Needed 4,000 times a year, this shield closes a 2.2 kW motor's rear and is a braking face. Measured backward from the housing's end face, it enters 6 mm into a Ø158 x 7 mm register under four M6 bolts on Ø179, one on top; clears the stator's end turns, which reach 7.4 mm past that face between Ø102 and Ø141; locates a Ø62 x 16 mm bearing both ways from 1 to 17 mm, true enough for a 0.3 mm rotor gap; takes a Ø45 x 7 mm lip seal from behind; meets linings of Ø72 to Ø114 at 28 mm; and carries the brake on three M6 bolts on Ø132, one on top, its Ø150 dust band from 24 mm, a cowl of Ø198 inside on four radial M5 screws at 14 mm, and a cable clip on an M4 screw at 12 mm, 88 mm from the axis and 18.5° left of the top, seen from behind. It bears 30 Nm of braking, 910 N of spring thrust and 1,000 × 53 / 218 = 243 N at the bearing, up to 60 °C warmer than when assembled, in wet, dusty halls.

Bearing seat and braking face in one part point to cast iron. An aluminium seat would open by 62 × 0.000011 × 60 = 0.04 mm when warm; iron follows the bearing and also stands the rubbing of the linings. Sand casting gives the shape, with 2 mm of stock where it is turned.

The bearing enters from the motor side, against a shoulder at 17 mm, and a circlip groove in front locks it the other way. Seat and spigot are cut in one chucking, which keeps the rotor central in its 0.3 mm gap.

The wall behind the braking face is 12 mm thick, but the brake's M6 holes are drilled 13 mm deep. Three 5 mm bosses on the inside keep them blind, so no dust or water gets into the motor. Four lugs reach out to the cowl and take its screws. They stop 1.5 mm short of the housing's end plane, so the turned ring seats first. Seats and braking face stay unpainted.

The model, in FreeCAD:

```python
"""Rear shield.

z counts backward from the housing's end face, and y points up. Names that end in _X are
stations counted from the motor's front flange face, 232 mm ahead of that end face.
"""

import math

import FreeCAD as App
import Part
from FreeCAD import Vector

DRAFT = 1.5
SAND_STOCK = 2
NOTCH_R = 79
HOUSING_X = 38
HOUSING_L = 194
BAND_R = 84
REAR_X = HOUSING_X + HOUSING_L
REGISTER_D = 158
REGISTER_L = 6
REGISTER_FIT = 0.02
LUG_W = 18
LUG_GAP = 1.5
BOLT_R = 89.5
BEARING_D = 62
BEARING_W = 16
SEAL_D = 45
SEAL_SEAT = 7.5
SEAL_LEDGE = 2
REAR_BEARING_X = 233
RELIEF_D = 54
REAR_MOUTH_X = REAR_BEARING_X - 6
BRAKE_X, REAR_LUG_L, REAR_WALL, BRAKE_TAP = 260, 22, 12, 11.5
BORE_CLIP_D, BORE_CLIP_T = 65, 2  # DIN 472
BRAKE_D = 150
BRAKE_BOLT_R = 66
CLIP_PAD_X, CLIP_PAD_R, CLIP_PAD_ANGLE = 244, 88, 108.5
COWL_D = 200
COWL_T = 1
COWL_SCREW_X = 246
COWL_SEAT_R = COWL_D / 2 - COWL_T - 0.05
BOSS_TAP = 8
QUARTERS = (0, 90, 180, 270)
THIRDS = (90, 210, 330)
ORIGIN, AXIS = Vector(0, 0, 0), Vector(0, 0, 1)


def outline(*corners):
    """A closed outline through corners (u, v) or (u, v, radius)."""
    points = [Vector(corner[0], corner[1], 0) for corner in corners]
    bends = []
    for i, corner in enumerate(corners):
        p = points[i]
        if len(corner) == 3:
            radius = corner[2]
            back = (points[i - 1] - p).normalize()
            ahead = (points[(i + 1) % len(points)] - p).normalize()
            half = back.getAngle(ahead) / 2
            inward = (back + ahead).normalize()
            trim = radius / math.tan(half)
            bends.append((p + back * trim, p + inward * (radius / math.sin(half) - radius), p + ahead * trim))
        else:
            bends.append((p, None, p))
    edges = []
    for i, (first, middle, last) in enumerate(bends):
        edges.append(Part.LineSegment(bends[i - 1][2], first).toShape())
        if middle is not None:
            edges.append(Part.Arc(first, middle, last).toShape())
    return Part.Wire(edges)


def turned(*corners):
    """Revolves an outline of (r, z) about z."""
    profile = outline(*corners)
    profile.rotate(ORIGIN, Vector(1, 0, 0), 90)
    return Part.Face(profile).revolve(ORIGIN, AXIS, 360)


def polar(shape, angles):
    """Copies of a shape, turned about z."""
    return [shape.rotated(ORIGIN, AXIS, angle) for angle in angles]


def tapped(d, pitch, depth, drilled, point, inward):
    """A blind tapped hole from a point."""
    return Part.makeCylinder(d / 2, depth, point, inward).fuse(
        Part.makeCylinder((d - pitch) / 2, drilled, point, inward))


def drafted_pad(inner, outer, width, top, length):
    """A pad with rounded corners that narrows from the top down."""
    sections = []
    for inset, z in ((0, top), (length * math.tan(math.radians(DRAFT)), top - length)):
        u1, u2, v, radius = inner + inset, outer - inset, width / 2 - inset, 2 - inset
        section = outline((u1, -v, radius), (u2, -v, radius), (u2, v, radius), (u1, v, radius))
        section.translate(Vector(0, 0, z))
        sections.append(section)
    return Part.makeLoft(sections, True, True)


def shield_lugs(top, length, reach):
    return polar(drafted_pad(NOTCH_R, reach, LUG_W + 1, top, length), QUARTERS)


def seal_seat(d, face, way):
    """(r, z) from the lead-in at the face, along way, to the ledge that the seal is pressed onto."""
    floor = face + way * SEAL_SEAT
    return [(d / 2 + 0.3, face), (d / 2, face + way), (d / 2, floor), (d / 2 - SEAL_LEDGE, floor)]


def bearing_seat(mouth, floor):
    """(r, z) from the lead-in at the mouth to the back of the seal's ledge."""
    way, r = 1 if floor > mouth else -1, BEARING_D / 2
    return [(r + 1, mouth - way), (r, mouth + 1.5 * way), (r, floor), (RELIEF_D / 2, floor),
            (RELIEF_D / 2, floor + way), (SEAL_D / 2 - SEAL_LEDGE, floor + way)]


def clip_pad():
    """The middle of the drafted pad on the rear shield that the cable clip is screwed to, and the way into it."""
    turn, draft = App.Rotation(AXIS, CLIP_PAD_ANGLE), math.radians(DRAFT)
    return (turn.multVec(Vector(CLIP_PAD_R, 0, CLIP_PAD_X - REAR_X)),
            turn.multVec(Vector(-math.cos(draft), 0, math.sin(draft))))


def rear_casting():
    s, face, end, parting = SAND_STOCK, BRAKE_X - REAR_X, -REGISTER_L - SAND_STOCK, REAR_LUG_L + SAND_STOCK
    eye, seat, web = SEAL_D / 2 - SEAL_LEDGE - s, BEARING_D / 2 - s, face - REAR_WALL
    mouth, floor = REAR_MOUTH_X - REAR_X, REAR_BEARING_X + BEARING_W - REAR_X - s
    body = turned((eye, face + s), (BRAKE_D / 2 + s, face + s), (BRAKE_D / 2 + s + 0.3, parting, 1),
                  (BAND_R + 0.7, parting), (BAND_R, -s), (REGISTER_D / 2 + s + 0.3, -s, 1),
                  (REGISTER_D / 2 + s, end), (75, end), (74, web, 3), (40, web, 4), (39, mouth, 2), (seat, mouth),
                  (seat - 1, floor, 3), (eye, floor), (eye - 0.4, parting))
    lugs = shield_lugs(parting, parting + s - LUG_GAP, COWL_SEAT_R + s)
    middle = CLIP_PAD_R - 5 + (REAR_X + parting - CLIP_PAD_X) * math.tan(math.radians(DRAFT))
    pad = polar(drafted_pad(middle - 5, middle + 5, 13, parting, 20), [CLIP_PAD_ANGLE])
    # they keep the brake's bolt holes blind
    bosses = polar(Part.makeCone(8, 9, 5, Vector(BRAKE_BOLT_R + 3, 0, web - 5)), THIRDS)
    return body.multiFuse(lugs + pad + bosses).removeSplitter()


face, start, spigot = BRAKE_X - REAR_X, REAR_BEARING_X - REAR_X, (REGISTER_D + REGISTER_FIT) / 2
floor, reach = start + BEARING_W, COWL_SEAT_R
part = rear_casting().common(turned(
    (BRAKE_D / 2, face), (BRAKE_D / 2, REAR_LUG_L), (reach, REAR_LUG_L), (reach, LUG_GAP), (BAND_R + 1, LUG_GAP),
    (BAND_R + 1, 0), (spigot, 0), (spigot, 1 - REGISTER_L), (spigot - 1, -REGISTER_L),
    *bearing_seat(REAR_MOUTH_X - REAR_X, floor), *reversed(seal_seat(SEAL_D, face, -1))))
part = part.cut(Part.makeCylinder(BORE_CLIP_D / 2, BORE_CLIP_T + 0.15, Vector(0, 0, start - BORE_CLIP_T - 0.15)))

holes = polar(Part.makeCylinder(3.3, 50, Vector(BOLT_R, 0, -10)), QUARTERS)
holes += polar(tapped(6, 1, BRAKE_TAP, BRAKE_TAP + 1.5, Vector(BRAKE_BOLT_R, 0, face), Vector(0, 0, -1)), THIRDS)
for hole in holes:
    part = part.cut(hole)
# M5, tapped through into the bolt hole
screw = Part.makeCylinder(2.5, reach - BOLT_R, Vector(BOLT_R, 0, COWL_SCREW_X - REAR_X), Vector(1, 0, 0))
for hole in polar(screw, QUARTERS):
    part = part.cut(hole)
part = part.cut(tapped(4, 0.7, BOSS_TAP, BOSS_TAP + 1.5, *clip_pad()))

result = part.removeSplitter()
Part.show(result)
```
